Front cross member of a lifting platform, which holds the control post. Datum: the deck's front edge, its underside and the centre line.

- Joins two side channels, 66 high, with 398.2 between their webs.
- The post's two M10 screws come down 25 behind the front edge, 52 to each side. They end in tapped sleeves of 19.05 that stand upright in this member.
- Two cables, 12 and 6, arrive from behind, 41 below the deck, through a bush for a 32 hole. They leave upward through a bush for a 25 hole, 34 behind the front edge.
- A hand on the console pulls with 110 N, 1.14 m above the deck, in any direction.
- Room: back to 65 from the front edge, where studs pass, and no deeper than the channels.
- One per trolley, 200 a year.

A pull along the trolley twists this member, so it should be a closed section. The cables also need a way through it. A rectangular tube does both. I use 50.8 × 63.5 × 3.2 mild steel, sawn to 398.2; the channels' webs close its ends.

The pull gives 110 × 1.14 = 125 N m. Even if one end took it all, the shear in the walls away from the holes is 125,000 / (2 × 2,870 × 3.2), about 7 MPa.

Two 19.45 holes go through top and bottom for the sleeves. Held in both walls, a sleeve takes the screw's pull without crushing the tube. The cables enter by a 32 hole in the rear wall, turn inside, and leave by a 25 hole in the top, between the sleeves. 

The tube is 2.5 shallower than the channels, which leaves a corner for the weld. All holes are drilled in a jig.

CAD program (build123d, mm):

```python
"""Head tube. The origin is the tube's centre, on the centre line, 25.4 behind the deck's front edge and 31.75 below its underside; x points to the rear and z up."""

from build123d import *

SIDES = (-1, 1)
X = Vector(1, 0, 0)
Y = Vector(0, 1, 0)
UCP204 = dict(height=33.3, long=127, wide=38, bolts=95, foot=14, top=65, body=22, bore=20, ring=31, short=12.7, rim=28.2)
TOP_Z = 548
TREAD_T = 2.28
PIVOT_Z = TOP_Z + UCP204["height"]
STAGE = 65.2
HEAD_Z = PIVOT_Z + 2 * STAGE
DECK_FRONT = -790
DECK_Y = 205
HEAD_TUBE_H = 63.5
SIDE_T = 3.42
SIDE_Y = DECK_Y - TREAD_T - 0.2
WEB_Y = SIDE_Y - SIDE_T
HEAD_TUBE_W, HEAD_TUBE_WALL = 50.8, 3.2
FOOT_BOLT_X = -765
FOOT_BOLT_Y = 52
SLEEVE_HOLE = 19.45
DUCT_X, DUCT_D, DUCT_Z, DUCT_ENTRY = -756, 25, HEAD_Z - 9, 32  # cable way into the post


def facing(x, y, z, way, across=None):
    """A place whose z axis points this way."""
    return Plane((x, y, z), x_dir=across or (Y if abs(way.X) > 0.9 else X), z_dir=way).location


def box_tube(w, h, wall, start, end, plane=Plane.YZ):
    """Rectangular tube from start to end along the plane's normal."""
    with BuildPart() as part:
        with BuildSketch(plane.offset(start)):
            RectangleRounded(w, h, 1.5 * wall)
            RectangleRounded(w - 2 * wall, h - 2 * wall, 0.5 * wall, mode=Mode.SUBTRACT)
        extrude(amount=end - start)
    return part.part


x = DECK_FRONT + HEAD_TUBE_W / 2
with BuildPart() as part:
    add(box_tube(HEAD_TUBE_W, HEAD_TUBE_H, HEAD_TUBE_WALL, -WEB_Y, WEB_Y, Plane.XZ))
    with Locations([(FOOT_BOLT_X - x, s * FOOT_BOLT_Y) for s in SIDES]):
        Hole(SLEEVE_HOLE / 2)
    with Locations((DUCT_X - x, 0, HEAD_TUBE_H / 2)):
        Cylinder(DUCT_D / 2, 12, mode=Mode.SUBTRACT)
    with Locations(facing(HEAD_TUBE_W / 2, 0, DUCT_Z - HEAD_Z, X)):
        Cylinder(DUCT_ENTRY / 2, 12, mode=Mode.SUBTRACT)

result = part.part
```
